Each end of a dredge's half-round suction hood needs a closure that also carries a skid. 120 are needed a year.

Datum: the hood's level axis, at the end of its shell.
- The shell is aluminium, 4 mm thick, with 302 mm outside radius; only its upper half exists.
- The skid offers three flat, round faces of 29.7 mm diameter with M12 threads. They stand 51 mm outboard and 6 mm above the axis, at -180, 0 and 180 mm along the skid. The bolts are driven from inside the hood.
- A float tank inside the hood reaches 20 mm past the shell's end. Its radius shrinks from 286 mm there to 267 mm near its own end.
- Standing ashore, half the dredge rests on each skid: 1.7 kN, acting 52 mm outboard of those faces.
- It drags through sand and mud, and water must not enter through it.

Closing a half-round end and making a stiff seat for the skid are two jobs for one hollow casting. Sand-cast A356 suits 120 a year, and can be welded to the shell.

- **Body:** a shallow dish with walls of 7 mm at the shell to 9 mm at its face, and 14 mm round the face's panel. It tapers from 302 to 254 mm radius over 46 mm. The taper draws from the sand and leaves room for the tank inside.
- **Foot:** the lower part stands out further, to 51 mm, so the skid's three faces bear on one flat. The dish continues up behind it, which stiffens it against the skid's 1.7 kN × 52 mm = 88 N m.
- **Bolts:** 13.5 mm holes, with 26 mm seats spot-faced inside. They leave 7 mm of metal under each washer.
- **Lip:** the flat runs 16 mm below the axis, so the seats have metal all round.

A shallow panel, 5 mm deep, is cast into the outer face.

The part in CadQuery (millimetres):

```python
"""Hood end."""

import math
import cadquery as cq

CLEARANCE = {12: 13.5}

SKID_D = 100
SKID_Z = SKID_D / 2
HOOD_Z = 44
HOOD_R = 302
HOOD_HALF = 692
SKID_X = 795
SKID_BOLTS_Y = (-180, 0, 180)
BUSH_PROUD = 2
END_H = SKID_X - SKID_D / 2 - BUSH_PROUD - HOOD_HALF  # from the shell's end to the skid's three faces
END_WALL, END_BEVEL_H, END_FACE_R, END_FOOT_R, END_FOOT_TOP, END_LIP, END_LIP_HALF = 9, 46, 254, 272, 74, 16, 225
PANEL_R, PANEL_DEPTH, PANEL_FROM = 240, 5, 82
END_GRIP = END_WALL - 2  # under the spot faces


def arch(r, z, low=0, high=None, corner=0):
    """What lies of a circle above y = low, and under y = high."""
    a = math.sqrt(r * r - low * low)
    path = cq.Workplane("XY", origin=(0, 0, z)).moveTo(-a, low).lineTo(a, low)
    if high is None:
        path = path.threePointArc((0, r), (-a, low))
    else:
        b, mid = math.sqrt(r * r - high * high), (low + high) / 2
        m = math.sqrt(r * r - mid * mid)
        path = path.threePointArc((m, mid), (b, high)).lineTo(-b, high).threePointArc((-m, mid), (-a, low))
    wire = path.close().val()
    return wire.fillet2D(corner, wire.Vertices()) if corner else wire


def loft(*wires):
    return cq.Workplane(obj=cq.Solid.makeLoft(list(wires)))


def end_outside():
    """The hood's end, lying on its open side, with +y up."""
    bevel = loft(arch(HOOD_R, 0), arch(END_FACE_R, END_BEVEL_H))
    foot = loft(arch(HOOD_R - 1, 0, 0, END_FOOT_TOP + 14), arch(END_FOOT_R, END_H, 0, END_FOOT_TOP - 6))
    panel = loft(
        arch(PANEL_R - 3, END_BEVEL_H - PANEL_DEPTH, PANEL_FROM + 3, corner=8),
        arch(PANEL_R, END_BEVEL_H + 0.5, PANEL_FROM, corner=10),
    )
    lip = (
        cq.Workplane("XY", origin=(0, 0, END_H))
        .polyline([
            (-END_LIP_HALF - END_LIP, 1),
            (-END_LIP_HALF, -END_LIP),
            (END_LIP_HALF, -END_LIP),
            (END_LIP_HALF + END_LIP, 1),
        ])
        .close()
        .extrude(-END_WALL)
        .edges("|Z").edges("<Y").fillet(10)
    )
    return bevel.union(foot).cut(panel).union(lip)


def end_inside():
    bevel = loft(arch(HOOD_R - 9, -1, -30), arch(END_FACE_R + 1, END_BEVEL_H - PANEL_DEPTH - END_WALL, -30))
    foot = loft(
        arch(HOOD_R - 8, -1, -30, END_FOOT_TOP + 4),
        arch(END_FOOT_R - 4, END_H - END_WALL, -30, END_FOOT_TOP - 12),
    )
    return bevel.union(foot)


bolts = [(y, SKID_Z - HOOD_Z) for y in SKID_BOLTS_Y]
end_seats = (
    cq.Workplane("XY", origin=(0, 0, END_H - END_WALL - 1))
    .pushPoints(bolts)
    .circle(26 / 2)
    .extrude(END_WALL - END_GRIP + 1)
)
end_holes = (
    cq.Workplane("XY", origin=(0, 0, END_H + 1))
    .pushPoints(bolts)
    .circle(CLEARANCE[12] / 2)
    .extrude(-END_WALL - 1)
)

result = end_outside().cut(end_inside()).cut(end_seats).cut(end_holes)
```
